Three AAA cells in series (9.8 to 10.5 across, 43.5 to 44.5 long) hang under a toy car's board in this tray, 20,000 a year. Datum: the axle's middle on the board's underside, y rearward, mm; the floor is 15.2 below. M2 screws come down 4.4 through the board at (±20.5, ±13.2) and must find their threads here; 2.2 locating holes are at (±14, −4.2). Tyres start at x ±26.5, and sensors end at y −37.1.

Bought contacts, 7 high and 0.3 thick with ridges to 1.06, set the cells 11.4 apart, with 1.4 plus buttons and springs 3.0 long when fitted. Two 1.0 leads leave at the right front. A lid closes the tray from below with M2 screws at (±20.6, −5.5); its plate starts 10.6 down, its screw tabs and side skirts 6.9 down. The skirts are 32 long there and 35 at the plate, about y −7.5. Children change cells, so a reversed one mustn't connect.

Height is the scarce size, so each cell lies in a 10.6 cradle with only 0.6 of plastic at its crown. PA6 is tough enough at that thickness, and takes pressed-in nuts and inserts. All pockets open up or down, so the injection mould needs no slides.

Four lugs reach out to the board's screws and hold M2 lock nuts in tight hexagons. Two 1.9 pegs locate the tray while the screws go in. Two bosses hold brass inserts for the lid, seated from the back, so that a screw pulls them toward a shoulder.

The contacts drop into 1.0 slots, where small crush ribs keep them while the lid is off. Cheeks at each plus end stand 0.5 proud of the button: a cell's pip passes through the 4.2 gap, and a flat end doesn't. Plus and minus are pierced through each cradle. The leads lie in channels 1.5 deep in the back, which the board closes.

CAD program (CadQuery, mm):

```python
"""Cell tray, drawn upside down: the origin lies on the board's underside, 7.5 ahead of the axle; z points down, y rearward and x to the car's right.

CLAMP_SCREWS and PEGS are counted from the axle.
"""

import math
import cadquery as cq

SIDES = (1, -1)
DRAFT = 1.0
BOARD_T = 1.6
M2_HOLE = 2.2
CLAMP_X, CLAMP_SCREW_SPAN = 20.5, 26.4
CLAMP_SCREWS = [(s * CLAMP_X, k * CLAMP_SCREW_SPAN / 2) for s in SIDES for k in SIDES]
CELL_L = 44.3
CELL_PITCH = 11.4
CELL_ROOM = 10.6
TRAY_Y, TRAY_W, TRAY_R, TRAY_WALL, TRAY_SKIN, TRAY_DRAFT = -7.5, 36.0, 1.5, 1.2, 0.6, 0.5  # the skin is what is left at a cell's crown
CONTACT_W, CONTACT_H, CONTACT_T, CONTACT_BUTTON, CONTACT_TAG = 9.0, 7.0, 0.3, 1.4, (2.4, 1.8)
SPRING_FITTED = 3.0
CONTACT_SLOT, CONTACT_PLAY, CHEEK_T, PIP_GAP, SPRING_GAP = 1.0, 0.2, 0.9, 4.2, 6.6
CONTACT_RIDGE_SPAN, CONTACT_RIB_R, CONTACT_CRUSH = 8.0, 0.2, 0.15
CHANNEL_W, CHANNEL_FLOOR_W, CHANNEL_DEPTH, GALLERY_W, PLINTH_OUT, LEAD_D = 6.2, 2.6, 1.5, 3.3, 2.0, 1.0
LUG_R, LUG_H, LUG_FLOOR, CLAMP_NUT_AF = 3.4, 3.2, 1.4, 4.0
PEG_D, PEGS = 1.9, [(s * 14.0, -4.2) for s in SIDES]
MARK_Y, MARK_L, MARK_W = 12.0, 3.4, 1.0
LID_SPLIT = 6.9
SKIRT_L = 32.0
SKIRT_SLANT = 1.5
LID_PLAY = 0.15
LID_SCREW_X = 20.6
LID_SCREW_Y = 2.0
BOSS_R = 3.0
INSERT_D = 3.0
INSERT_L = 3.0
CELL_AXIS = TRAY_SKIN + CELL_ROOM / 2
BOX_H = 2 * CELL_AXIS
TRAY_H, CONTACT_SEAT = BOX_H - TRAY_WALL, CELL_AXIS - CONTACT_H / 2
POCKET_L, POCKET_W = CONTACT_T + SPRING_FITTED + CELL_L + CONTACT_BUTTON, TRAY_W - 2 * TRAY_WALL
TRAY_L, CRADLE_L = POCKET_L + 2 * TRAY_WALL, POCKET_L - 2 * (CONTACT_SLOT + CHEEK_T)
GALLERY_Y = POCKET_L / 2 - CONTACT_SLOT + GALLERY_W / 2
CELLS = [(CELL_PITCH, -1), (0, 1), (-CELL_PITCH, -1)]  # x, and the way that plus points along y
LUGS = [(x, y - TRAY_Y) for x, y in CLAMP_SCREWS]
LID_SCREWS = [(s * LID_SCREW_X, LID_SCREW_Y) for s in SIDES]


def rounded_rect(width, length, radius):
    return cq.Sketch().rect(width, length).vertices().fillet(radius).reset()


def hexagon(across_flats):
    """Corners of a hexagon with two flats square to x."""
    r = across_flats / 2 / math.cos(math.radians(30))
    return [(r * math.cos(math.radians(a)), r * math.sin(math.radians(a))) for a in range(30, 390, 60)]


def box_block(height, length=TRAY_L):
    """The outside that tray and lid share."""
    return cq.Workplane().placeSketch(rounded_rect(TRAY_W, length, TRAY_R)).extrude(height, taper=TRAY_DRAFT)


def cell_rooms():
    return (
        cq.Workplane("XZ")
        .pushPoints([(x, CELL_AXIS) for x, _ in CELLS])
        .circle(CELL_ROOM / 2)
        .extrude(CRADLE_L / 2, both=True)
    )


def skirt_outline(play=0.0):
    """The lid's skirt, or the gap for it in the tray's side wall, seen along x."""
    half = SKIRT_L / 2 + play
    return (
        cq.Workplane("YZ")
        .polyline([(-half, LID_SPLIT), (half, LID_SPLIT), (half + SKIRT_SLANT, TRAY_H), (-half - SKIRT_SLANT, TRAY_H)])
        .close()
    )


def lead_ways():
    """Hollows in the tray's back, which the board closes: a channel between each two cells, a gallery for the solder tag at each end, and the leads' way out."""
    channel = (
        cq.Workplane("XZ")
        .polyline([(-CHANNEL_W / 2, 0), (CHANNEL_W / 2, 0), (CHANNEL_FLOOR_W / 2, CHANNEL_DEPTH), (-CHANNEL_FLOOR_W / 2, CHANNEL_DEPTH)])
        .close()
        .extrude(GALLERY_Y, both=True)
    )
    gallery = cq.Workplane().placeSketch(rounded_rect(POCKET_W, GALLERY_W, 0.5)).extrude(CHANNEL_DEPTH, taper=DRAFT)
    # it grips both leads against the board
    way_out = cq.Workplane(origin=(TRAY_W / 2, -GALLERY_Y, 0)).box(
        4 * TRAY_WALL, 2.2 * LEAD_D, LEAD_D, centered=(True, True, False)
    )
    return (
        gallery.translate((0, GALLERY_Y, 0))
        .union(channel.translate((CELL_PITCH / 2, 0, 0)))
        .union(channel.translate((-CELL_PITCH / 2, 0, 0)))
        .union(gallery.translate((0, -GALLERY_Y, 0)))
        .union(way_out)
    )


def insert_seats():
    return cq.Workplane().pushPoints(LID_SCREWS).circle(INSERT_D / 2).extrude(INSERT_L + 0.5)


body, plinth = box_block(TRAY_H), box_block(CONTACT_SEAT, TRAY_L + 2 * PLINTH_OUT)
rooms, ways, seats, gap = cell_rooms(), lead_ways(), insert_seats(), skirt_outline(LID_PLAY)
slot_y, wall_x = POCKET_L / 2 - CONTACT_SLOT, (TRAY_W - TRAY_WALL) / 2

spread = TRAY_H * math.tan(math.radians(TRAY_DRAFT))
pocket = (
    cq.Workplane(origin=(0, 0, CONTACT_SEAT))
    .placeSketch(
        rounded_rect(POCKET_W, POCKET_L, 0.3),
        rounded_rect(POCKET_W + 2 * spread, POCKET_L + 2 * spread, 0.3 + spread).moved(cq.Location((0, 0, TRAY_H))),
    )
    .loft()
)
# the corners beside the outer cells are cored
cores = (
    cq.Workplane(origin=(0, 0, CONTACT_SEAT))
    .rarray(POCKET_W / 2 + CELL_PITCH, 1, 2, 1)
    .rect(POCKET_W / 2 - CELL_PITCH, CRADLE_L)
    .extrude(TRAY_WALL - CONTACT_SEAT, taper=TRAY_DRAFT)
)
tray = body.union(plinth).cut(pocket).cut(cores).cut(rooms)

# Cheeks keep the contacts in their slots. Those at a plus end stand 0.5 proud of the button: the pip passes them, a reversed cell's flat end doesn't.
cheeks = cq.Sketch().rect(2 * wall_x, TRAY_L - TRAY_WALL).rect(TRAY_W, CRADLE_L, mode="s")
for way in SIDES:
    for x, span in ((way * CELL_PITCH, 0), (-way * CELL_PITCH / 2, CELL_PITCH)):
        cheeks = cheeks.push([(x, way * (slot_y + CONTACT_SLOT))]).rect(
            span + CONTACT_W + CONTACT_PLAY, 2 * CONTACT_SLOT, mode="s"
        )
        # the contact's ridges crush these ribs, so it stays in while the lid is off
        cheeks = cheeks.push(
            [(x + s * (span + CONTACT_RIDGE_SPAN) / 2, way * (slot_y + CONTACT_CRUSH - CONTACT_RIB_R)) for s in SIDES]
        ).circle(CONTACT_RIB_R)
for x, plus in CELLS:
    for way, width in ((plus, PIP_GAP), (-plus, SPRING_GAP)):
        cheeks = cheeks.push([(x, way * (slot_y - CHEEK_T / 2))]).rect(width, 2 * CHEEK_T, mode="s")
cheeks = cheeks.reset().clean()
tray = tray.union(
    cq.Workplane(origin=(0, 0, CONTACT_SEAT)).placeSketch(cheeks).extrude(CONTACT_H, taper=TRAY_DRAFT)
)

# room for the lid's skirts, and for fingers to pick the cells out
tray = tray.cut(gap.extrude(TRAY_W, both=True))

# four lugs on the screws that come down through the board
lugs = (
    cq.Sketch()
    .push(LUGS)
    .circle(LUG_R)
    .push([(math.copysign((CLAMP_X + wall_x) / 2, x), y) for x, y in LUGS])
    .rect(CLAMP_X - wall_x, 2 * LUG_R)
    .reset()
    .rect(2 * wall_x, TRAY_L, mode="s")
    .clean()
)
tray = tray.union(cq.Workplane().placeSketch(lugs).extrude(LUG_H, taper=DRAFT))

# ISO 10511 M2 nuts are pushed in, and neither turn nor drop out
nut_af = CLAMP_NUT_AF - 0.06
nut = (
    cq.Workplane(origin=(0, 0, LUG_FLOOR))
    .polyline(hexagon(nut_af))
    .close()
    .workplane(offset=LUG_H)
    .polyline(hexagon(nut_af + 2 * LUG_H * math.tan(math.radians(DRAFT))))
    .close()
    .loft()
)
for x, y in LUGS:
    tray = tray.cut(nut.translate((x, y, 0)))

# two bosses for the lid
bosses = (
    cq.Sketch()
    .push(LID_SCREWS)
    .circle(BOSS_R)
    .push([(math.copysign((LID_SCREW_X + wall_x) / 2, x), y) for x, y in LID_SCREWS])
    .rect(LID_SCREW_X - wall_x, 1.4 * BOSS_R)
    .reset()
    .clean()
)
tray = tray.union(cq.Workplane().placeSketch(bosses).extrude(LID_SPLIT, taper=TRAY_DRAFT))

screw_holes = cq.Workplane().pushPoints(LUGS + LID_SCREWS).circle(M2_HOLE / 2).extrude(LID_SPLIT)
tray = tray.cut(ways).cut(seats).cut(screw_holes)

piercings = (
    cq.Sketch()
    # the solder tags reach through to the galleries
    .push([(way * CELL_PITCH, way * (slot_y + CONTACT_SLOT / 2)) for way in SIDES])
    .rect(CONTACT_TAG[0] + 0.4, CONTACT_SLOT)
    # plus and minus are pierced through each cradle
    .push([(x, way * MARK_Y) for x, _ in CELLS for way in SIDES])
    .rect(MARK_L, MARK_W)
    .push([(x, plus * MARK_Y) for x, plus in CELLS])
    .rect(MARK_W, MARK_L)
    .reset()
    .clean()
)
tray = tray.cut(cq.Workplane().placeSketch(piercings).extrude(CONTACT_SEAT))

peg_l = BOARD_T - 0.3
peg = (
    cq.Workplane(obj=cq.Solid.makeCone(PEG_D / 2 - 0.03, PEG_D / 2, peg_l))
    .faces("<Z")
    .edges()
    .chamfer(0.3)
)
for x, y in PEGS:
    tray = tray.union(peg.translate((x, y - TRAY_Y, -peg_l)))

result = tray
```
